Here is the hinge end of a side arm on folding glasses. It turns a quarter turn on the frame and carries a thin tube. Origin on the hinge axis, y along it, x along the arm, -z to the outside when worn.

- The frame's fork has a 1.35 mm slot centred at y = 0 and ears of 1.5 mm radius. An M1.4 screw clamps the ears on this part, and their friction holds the arm.
- Open, the arm stops on a flat frame shoulder at x = 0, which reaches out to z = -3.
- The tube, 3 mm outside and 2.6 inside, starts at x = 4.5 with its axis at z = -1.6, and is brazed on. A slide inside it needs the bore from x = 7.5.

One newton outward at the tip, 139.5 mm away, is the worst load. Sweat and skin contact. Both sides use the same part: 400,000 a year.

With 400,000 a year and a shape that changes section three times in 9 mm, I choose metal injection moulding in 316 stainless, and drill the screw hole afterwards.

The eye is a tab 1.3 mm thick and 3 mm across, with a free 1.5 mm hole. Behind it a 2.8 mm square block with rounded corners carries the tube. The block is cut away at 1.6 mm radius round the axis, so the fork's ears turn clear by 0.1 mm. What remains of its front face, outside the ears, meets the shoulder.

That contact is about 2.3 mm from the axis, so the 139.5 N mm pulls the tab with about 61 N. A web sloping at 30 degrees spreads this from the eye into the block. Its slope starts on the eye's edge, at x = 0.75 and z = 1.3, and runs down to z = -0.87 at x = 4.5. A slope that starts level with the axis, 1.3 mm lower, buries the web in the eye and the block and bridges the 0.1 mm gap between them only from about z = -0.4 outward; the eye's inner side is then a bare ring 0.75 mm wide, which the pull bends. With the web on the eye's edge, both sides of the hole carry the pull: 61 N on 2 x 0.75 x 1.3 = 1.95 mm² is 31 MPa, and moulded 316 yields at about 170.

A spigot 2.45 mm across and 3 mm long enters the tube. It leaves 0.075 mm all round for the braze and ends where the slide begins.

CAD program (FreeCAD, mm):

```python
"""Temple lug. The eye lies at the origin; the end face meets the frame's shoulder when the arm is open."""

from math import radians, sin, tan
import FreeCAD as App
import Part
from FreeCAD import Vector

SCREW_HOLE = 1.5
EYE_R = 1.5
EYE_ROOM = 1.6
TAB = 1.3
TUBE_OFF, LUG_L, LUG_W, LUG_ROUND, WEB_SLOPE = 1.6, 4.5, 2.8, 1.1, 30
SPIGOT_D, SPIGOT_L = 2.45, 3
drilled = True

X = Vector(1, 0, 0)
Y = Vector(0, 1, 0)

lug = Part.makeBox(LUG_L, LUG_W, LUG_W, Vector(0, -LUG_W / 2, -TUBE_OFF - LUG_W / 2))
long_edges = [e for e in lug.Edges if abs(e.tangentAt(e.FirstParameter).x) > 0.9]
lug = lug.makeFillet(LUG_ROUND, long_edges)
lug = lug.cut(Part.makeCylinder(EYE_ROOM, LUG_W, Vector(0, -LUG_W / 2, 0), Y))

web_x = EYE_R * sin(radians(WEB_SLOPE))  # where the web's slope leaves the eye's edge
web_z = web_x / tan(radians(WEB_SLOPE))
points = [
    Vector(0, -TAB / 2, -EYE_R),
    Vector(0, -TAB / 2, -TUBE_OFF),
    Vector(LUG_L, -TAB / 2, -TUBE_OFF),
    Vector(LUG_L, -TAB / 2, web_z - (LUG_L - web_x) * tan(radians(WEB_SLOPE))),
    Vector(web_x, -TAB / 2, web_z),
]
outline = [Part.LineSegment(a, b).toShape() for a, b in zip(points, points[1:])]
outline.append(Part.Arc(points[-1], Vector(-EYE_R, -TAB / 2, 0), points[0]).toShape())
tab = Part.Face(Part.Wire(outline)).extrude(Y * TAB)
if drilled:
    tab = tab.cut(Part.makeCylinder(SCREW_HOLE / 2, 2 * TAB, Vector(0, -TAB, 0), Y))

spigot = Part.makeCylinder(SPIGOT_D / 2, SPIGOT_L, Vector(LUG_L, 0, -TUBE_OFF), X)

result = lug.fuse(tab).fuse(spigot).removeSplitter()
Part.show(result)
```
